Fingers must be kept out of a short toothed belt at the top of a vertical robot axis, which runs 20 mm below the top cap and reaches 170 mm out from the axis's back. The guard, 200 a year, fits round a motor plate 149 mm wide that lies 32 to 42 mm below the cap, ends 186 mm out in corners rounded to 2 mm and has M4 threads in the middle of its sides, 80 and 168 mm out. The cap closes the top, the axis's side walls end 62 mm out, and the guard must come off for a belt change with the motor in place.

The cap, the motor plate and the axis itself already close three sides of the space, so the guard only has to wrap the other three. That makes it a plain U of 1.5 mm stainless 304, laser-cut, bent twice and tumbled; it needs no paint that a slipping screwdriver could chip.

Inside it is 149 mm wide, so its legs lie flat on the plate's sides, and its back rests on the plate's outer edge. It is 41.7 mm long: it starts 0.3 mm below the cap and ends level with the plate's lower face. The legs stop 0.5 mm above the axis's walls. Gaps that small let no finger in, yet the sheet never has to be forced.

Two M4 screws on each side enter the plate's edge at mid-thickness. With these out, the guard pulls straight off over the motor's pulley.

The model, in OpenSCAD:

```openscad
// Z belt guard, drawn lying down: x runs down from the cap's underside, y across the axis and z out from its back.

$fn = 96;

CLEAR = 4.5;  // M4
WALL_H = 62;
GUARD_T = 1.5;
GUARD_R = 1.5;
Z_PLATE_X = 32;
Z_PLATE_T = 10;
Z_PLATE_W = 149;
Z_PLATE_H = 186;
Z_BLOCK_X = Z_PLATE_X + Z_PLATE_T;
Z_GUARD_SCREWS = [80, 168];

start = 0.3;
foot = WALL_H + 0.5;
eps = 0.1;

// One side of the bent sheet, filled down to z = bottom; both sides share the centres of their bends.
module outline(radius, bottom) {
    y = Z_PLATE_W / 2 - GUARD_R;
    hull() {
        for (s = [-1, 1])
            translate([s * y, Z_PLATE_H - GUARD_R]) circle(r = radius);
        translate([-y - radius, bottom]) square([2 * (y + radius), 1]);
    }
}

// The section of the bent strip, in y and z.
module folded() {
    difference() {
        outline(GUARD_R + GUARD_T, foot);
        outline(GUARD_R, foot - eps);
    }
}

difference() {
    translate([start, 0, 0])
        rotate([90, 0, 90])
            linear_extrude(Z_BLOCK_X - start) folded();

    // screw holes, through both sides
    for (z = Z_GUARD_SCREWS)
        translate([Z_PLATE_X + Z_PLATE_T / 2, 0, z])
            rotate([90, 0, 0])
                cylinder(d = CLEAR, h = Z_PLATE_W + 2 * GUARD_T + 2 * eps, center = true);
}
```
